- This is the moving part of a shut-off valve in the cap of an upturned resin bottle. It must shut by itself when nothing pushes it.
- Datum: the valve's seat plane, on the axis, heights upward.
- Seat: flat, round an opening of 14 mm. Below it a 10 mm port runs from -1 to -4 mm.
- Seal: a flat rubber ring, 18 mm outside, 4.2 mm bore, 1.5 mm thick, carried by the part and pressed on the seat.
- Guide: a fixed plate from +15 to +17 mm with a 6.3 mm hole.
- Spring: 7.5 mm inside, 8.5 mm outside, bearing under the guide plate. It needs 10.5 mm of length when shut and gives 1.3 N, or 1.8 N open.
- A finger below rests at -12 mm and rises 4 mm, with 25 N at most. The valve must open by 3 mm.
- Always wet with liquid acrylate resin.
- 300 a year.

Everything here is round and on one axis, so I turn the poppet from acetal rod. Acetal slides well in the guide without grease, which would get into the resin.

The 6 mm stem is 30 mm long. Its lower end stands at -11 mm, 1 mm clear of the resting finger, so the finger cannot hold the valve open. Of the finger's 4 mm, 3 mm remain as lift. The upper end passes right through the guide plate.

An 18 mm disc backs the whole seal. The seal snaps into a groove of 4.6 mm diameter, which stretches its 4.2 mm bore tight. The disc is 3 mm thick, and its top leaves the spring its 10.5 mm.

With a single guide the stem can lean until it touches the port, 2 mm off centre and 20 mm below the guide. At the seal, 16 mm below, that is 2 x 16/20 = 1.6 mm. The seal overlaps the opening by 2 mm, so it still covers it.

Even if the poppet jams, the finger's 25 N puts only 25 / 16.6 mm² = 1.5 MPa on the groove.

The model, in OpenSCAD:

```openscad
// Poppet. The tip of its stem is z = 0. The seal snaps into the groove under the disc.

$fn = 96;

SEAT_Z = 329;
STEM_Z = 318;
STEM_D = 6;
STEM_LENGTH = 30;
DISC_D = 18;
DISC_T = 3;
SEAL_T = 1.5;
DISC_Z = SEAT_Z + SEAL_T;
SEAL_GROOVE = 4.6;

stem = STEM_D / 2;
groove = SEAL_GROOVE / 2;
disc = DISC_D / 2;
seat = SEAT_Z - STEM_Z;
under = DISC_Z - STEM_Z;

rotate_extrude()
    polygon([
        [0, 0], [stem, 0], [stem, seat], [groove, seat], [groove, under],
        [disc, under], [disc, under + DISC_T], [stem, under + DISC_T],
        [stem, STEM_LENGTH], [0, STEM_LENGTH]
    ]);
```
